- A coloured plug that hides the screw at the front of each foot of a toy robot.
- Hole in the foot: 4.2 mm round the screw's head, then a 4.6 mm bore from a seat outward for 1.7 mm, then 5.2 mm out to the front face, 2.3 mm from the seat.
- Screw: pan head 3.8 mm across, ending 0.14 mm under the seat.
- It must look flush, stay in through play and falls, and resist small fingers.
- A repairer has to get it out without marking the foot, and put it back.
- Two per robot, 100,000 a year.

Something that must hold against fingers yet come out for repair should be soft, so the cap is moulded in TPE. It presses in and needs no glue.

Its body is 4.68 mm across, a light squeeze in the 4.6 mm bore. A barb near the inner end swells to 5.0 mm and does the holding. Toward the screw it tapers at 20° to about 4.3 mm, so it starts easily. A 2.2 mm hollow, 1 mm deep, lets the barb give as it goes in.

The cap is 2.3 mm high, level with the foot's face, and its front edge is rounded 0.4 mm. Its inner end overlaps the seat by only about 0.04 mm all round; pushed past it, the cap sinks 0.14 mm and stops on the screw's head. The hole's wider mouth leaves about 0.26 mm all round, and 0.66 mm at the face because of the rounding. The cap's side is straight there, so a fingernail finds nothing to hook. A repairer sticks a pin slantwise into the soft side and draws the cap out, without levering on the foot. The mould parts at the crest of the barb, so the parting line disappears inside the bore.

CAD program (OpenSCAD, mm):

```openscad
// Pivot cap.

$fn = 96;

DISC_D = 4.6;
DISC_T = 2.3;
DISC_BARB = 0.2;
DISC_BARB_AT = 1.0;
BARB_ANGLE = 20;
FILLET = 0.4;
PIN_D = DISC_D - 2.4;
PIN_DEPTH = 1;
eps = 0.01;

module cap_body() {
    r = (DISC_D + 0.08) / 2;
    barb_r = DISC_D / 2 + DISC_BARB;

    rotate_extrude()
        polygon(concat(
            [
                [0, 0],
                [barb_r - DISC_BARB_AT * tan(BARB_ANGLE), 0],
                [barb_r, DISC_BARB_AT],
                [r, DISC_BARB_AT]
            ],
            [for (i = [0 : 24])
                let (a = 90 * i / 24)
                [r - FILLET + FILLET * cos(a), DISC_T - FILLET + FILLET * sin(a)]],
            [[0, DISC_T]]
        ));
}

// a soft barb holds it over the screw, and a pin lifts it out
difference() {
    cap_body();
    translate([0, 0, -eps])
        cylinder(d = PIN_D, h = PIN_DEPTH + eps);
}
```
